Design the lower guide of a telescopic column. It sits round a 25 mm steel tube and slides, dry, inside a fixed steel tube of 36 mm bore.

Two 5 mm spring pins hold it to the inner tube, one from each side on a common cross axis. They reach from 9.5 to 17.5 mm from the column's centre. Take that axis as datum. The inner tube ends 55 mm below it. The guide's upper face must stand 30 mm above it, because there it meets the column's collar and ends the upward travel.

An O-ring of 30 × 3 mm goes round it, to take up play and brake the movement.

The side force is up to 1.9 kN at full height. Somebody lifting the machine by its head puts up to 250 N on the end stop. We build 300 columns a year.

A guide that runs dry on steel suits acetal, turned from bar and cross-drilled.

The outside is 35.4 mm, 0.6 under the tube's bore, so that it slides freely; the O-ring takes up that play. The bore is 25.2 for the 25 mm tube.

It is 60 mm long, with the pins' 5 mm cross hole in the middle, which puts the upper face at the required 30 mm. Spread over that length, 1.9 kN gives less than 1 MPa on the sliding face.

The ring's groove is 31 mm at its floor and 4 mm wide, 8 mm from the lower end and clear of the pin hole. Between floor and tube the 3 mm cord has 2.5 mm, a squeeze of about 17%: enough to drag.

Each pin bears on about 4.9 mm of acetal. At 250 N the two see 250 / (2 × 4.9 × 5) = 5 MPa. Chamfers of 0.5 mm ease assembly.

The part in FreeCAD (millimetres):

```python
"""Piston: the column's lower guide, drawn upward from its lower face at z = 0; the pins' axis, the datum, lies at z = 30."""

import FreeCAD as App
import Part
from FreeCAD import Vector

LEAD_IN = 0.5  # chamfer on bores and shaft ends
OUTER_D = 40
OUTER_WALL = 2
INNER_D = 25
PISTON_L = 60
PISTON_PLAY = 0.6
COLUMN_PLAY = 0.2
PIN_D = 5
RING, RING_GROOVE, RING_Z = (30, 3), (31, 4), 8  # an O-ring takes up the piston's play and brakes it
OUTER_BORE = OUTER_D - 2 * OUTER_WALL

piston = Part.makeCylinder((OUTER_BORE - PISTON_PLAY) / 2, PISTON_L)
piston = piston.cut(Part.makeCylinder((INNER_D + COLUMN_PLAY) / 2, PISTON_L))
piston = piston.makeChamfer(LEAD_IN, [e for e in piston.Edges if isinstance(e.Curve, Part.Circle)])

groove_base = Vector(0, 0, RING_Z - RING_GROOVE[1] / 2)
groove = Part.makeCylinder(RING_GROOVE[0] / 2 + RING[1], RING_GROOVE[1], groove_base)
groove = groove.cut(Part.makeCylinder(RING_GROOVE[0] / 2, RING_GROOVE[1], groove_base))
piston = piston.cut(groove)

pin_hole = Part.makeCylinder(PIN_D / 2, OUTER_D, Vector(0, -OUTER_D / 2, PISTON_L / 2), Vector(0, 1, 0))
piston = piston.cut(pin_hole)

result = piston
Part.show(result)
```
